A 3 kg drone battery, 80 mm wide and 110 mm high, stands on a 2 mm pad on a 3 mm deck, held down by straps. At each end it needs a stop that keeps it from sliding lengthwise, with up to 30 N spread over the stop's face. The stop also guides the battery as it is lowered by hand past the edge of a metal frame. That edge lies 69 to 71 mm above the deck and as little as 6.5 mm behind the face that touches the battery. The deck has two 3.4 mm holes for 2.9 x 9.5 mm tapping screws from below, 5.5 mm behind that face and 29 mm to each side of the middle. We need 160 a year.

Ribs, screw bosses and a window in one light piece, at 160 a year, point to sintered PA12. The wall is 2.5 mm thick, 66 mm wide and 77 mm high, so it stands 6 mm above the frame's edge and the battery meets plastic first. Its top 5 mm lean back by 1.5 mm as a lead-in. The push of 30 N acts at about 39 mm and tips the wall over the outer edge of its bosses, 4 mm behind the screws: 30 x 39 / 4 = 290 N, or about 145 N a screw. The screws bite 6.5 mm into 8 mm bosses with 2.3 mm pilot holes. From each boss a rib tapers up to 72 mm, deepest at the deck where the bending is greatest and thin where it passes the frame. A 44 x 38 mm window saves mass in the middle.

The part in FreeCAD (millimetres):

```python
"""End wall."""

import FreeCAD as App
import Part
from FreeCAD import Vector

BATTERY_R = 8
END_WALL = (2.5, 66, 77)
END_WALL_WINDOW = (44, 38)
END_WALL_SILL = 22
END_WALL_SCREW, END_WALL_BOSS_D, END_WALL_BOSS_H, TAPPING_PILOT = (5.5, 29), 8, 10, 2.3

(thick, wide, high), (x, y) = END_WALL, END_WALL_SCREW


def prism(points, middle, width):
    """A profile of (x, z) points, extruded along y to a width about its middle."""
    corners = [Vector(px, middle - width / 2, pz) for px, pz in points]
    return Part.Face(Part.makePolygon(corners + corners[:1])).extrude(Vector(0, width, 0))


# stops the battery lengthwise, and leads it down past the frame's edge; x = 0 faces it
wall = prism([(0, 0), (thick, 0), (thick, high), (thick - 1, high), (0, high - 5)], 0, wide)

window = Part.makeBox(thick, *END_WALL_WINDOW, Vector(0, -END_WALL_WINDOW[0] / 2, END_WALL_SILL))
window = window.makeFillet(BATTERY_R, [e for e in window.Edges if abs(e.Length - thick) < 1e-6])
wall = wall.cut(window)

rib = [(thick, 0), (x + END_WALL_BOSS_D / 2 - 0.5, 0), (thick, high - 5)]
added, pilots = [], []
for side in (y, -y):
    added.append(prism(rib, side, thick))
    added.append(Part.makeCylinder(END_WALL_BOSS_D / 2, END_WALL_BOSS_H, Vector(x, side, 0)))
    pilots.append(Part.makeCylinder(TAPPING_PILOT / 2, END_WALL_BOSS_H - 2, Vector(x, side, 0)))
wall = wall.multiFuse(added).removeSplitter()
wall = wall.cut(pilots).removeSplitter()

result = wall
Part.show(result)
```
